At each front corner of a parade cart, the deck's outer edge needs a member between two crossmembers, 40 a year in all. The crossmembers are 50 x 50 steel tubes, with 287 clear between their facing sides, and they end flush with the deck's edge. The 2 mm steel deck lies on top. A 2 mm steel cowl stands against the outside, its lower edge 83 below the deck's underside, and must be held there. A driver may step on the edge with 1,000 N.

The cowl decides the height, not the step. A tube as low as the crossmembers would leave the cowl's lowest 33 mm loose; at 100 high, the sill backs all 83 mm and gives a flat face to weld to.

The step is easy: 1,000 N in the middle of 287 is 72 N m, and a 100 x 50 x 2 tube has about 15,000 mm³, so the stress is near 5 MPa. The 2 mm wall matches the sheets that are welded to it. It is mild steel tube, sawn square to 287, and sits flush with the deck's edge and underside. Left and right are the same piece. Each end reaches 50 below its crossmember and stays open there, where raw sawn edges could cut a hand under the deck. Both ends are therefore broken by 0.3, inside and out, before the sill is welded in.

CAD program (build123d, mm):

```python
"""Front sill. It runs along x from its rear end, with y up and z across the cart."""

import math
from collections import namedtuple
from build123d import *

def heading(a, b):
    return math.degrees(math.atan2(b[1] - a[1], b[0] - a[0]))


def tan(angle):
    return math.tan(math.radians(angle))


DECK = 610
Cut = namedtuple("Cut", "section length start end holes place", defaults=((0, 0), (0, 0), (), Location()))  # start, end: (mitre, bevel)


def box_tube(w, h, wall):
    return dict(type="box", w=w, h=h, wall=wall, r=2 * wall)


def member(section, a, b, on_a=None, on_b=None, bevel=0, holes=()):
    """A sawn length from a to b in a plane. Its ends lie on lines of the directions on_a and on_b, or are square."""
    way = heading(a, b)
    start, end = (0 if line is None else (180 + way - line) % 180 - 90 for line in (on_a, on_b))
    return Cut(section, math.dist(a, b), (start, 0), (end, bevel), holes, Pos(*a) * Rot(0, 0, way))


HALF_TRUSS = 25
HOCK = (-205, 500)
CART_X = (-985, 3015)
SHEET_T = 2
UNDER_DECK = DECK - SHEET_T
RAIL_W = 50
RAIL_H = 100
EDGE_BREAK = 0.3  # brushed onto the sawn ends, which stay open below the crossmembers
SKIRT_X = (495, 1825)
CROSS_X = (CART_X[0] + HALF_TRUSS, HOCK[0], SKIRT_X[1], 2650, CART_X[1] - HALF_TRUSS - 3)
FRONT_SILL = member(box_tube(RAIL_H, RAIL_W, 2), (CROSS_X[-2] + HALF_TRUSS, UNDER_DECK - RAIL_H / 2), (CROSS_X[-1] - HALF_TRUSS, UNDER_DECK - RAIL_H / 2))


def section_of(section):
    with BuildSketch() as sketch:
        if "d" in section:
            Circle(section["d"] / 2)
            if "wall" in section:
                Circle(section["d"] / 2 - section["wall"], mode=Mode.SUBTRACT)
        elif "wall" in section:
            RectangleRounded(section["w"], section["h"], section["r"])
            RectangleRounded(section["w"] - 2 * section["wall"], section["h"] - 2 * section["wall"], section["r"] - section["wall"], mode=Mode.SUBTRACT)
        else:
            Rectangle(section["w"], section["h"])
    return sketch.sketch


def bore_of(hole):
    """A socket keeps the cone that the drill's point leaves."""
    if hole.kind == "socket":
        return Plane(hole.at, z_dir=hole.along).location * revolved([(0, 0), (hole.d / 2, 0), (hole.d / 2, hole.depth), (0, hole.depth + 0.3 * hole.d)]).solid()
    return Solid.make_cylinder(hole.d / 2, hole.depth, Plane(hole.at, z_dir=hole.along))


def revolved(profile, *holes):
    """A round piece about z, from its half section (r, z)."""
    with BuildPart() as part:
        with BuildSketch(Plane.XZ):
            Polygon(*profile, align=None)
        revolve(axis=Axis.Z)
        for hole in holes:
            add(bore_of(hole), mode=Mode.SUBTRACT)
    return part.part


cut = FRONT_SILL

over = 150
with BuildPart() as part:
    with BuildSketch(Plane.YZ.offset(-over)):
        add(section_of(cut.section))
    extrude(amount=cut.length + 2 * over)
    for x, (mitre, bevel), keep in ((0, cut.start, Keep.TOP), (cut.length, cut.end, Keep.BOTTOM)):
        split(bisect_by=Plane((x, 0, 0), z_dir=(1, -tan(mitre), -tan(bevel))), keep=keep)
    for hole in cut.holes:
        add(bore_of(hole), mode=Mode.SUBTRACT)
    chamfer(part.faces().filter_by(Axis.X).edges(), EDGE_BREAK)

result = part.part
```
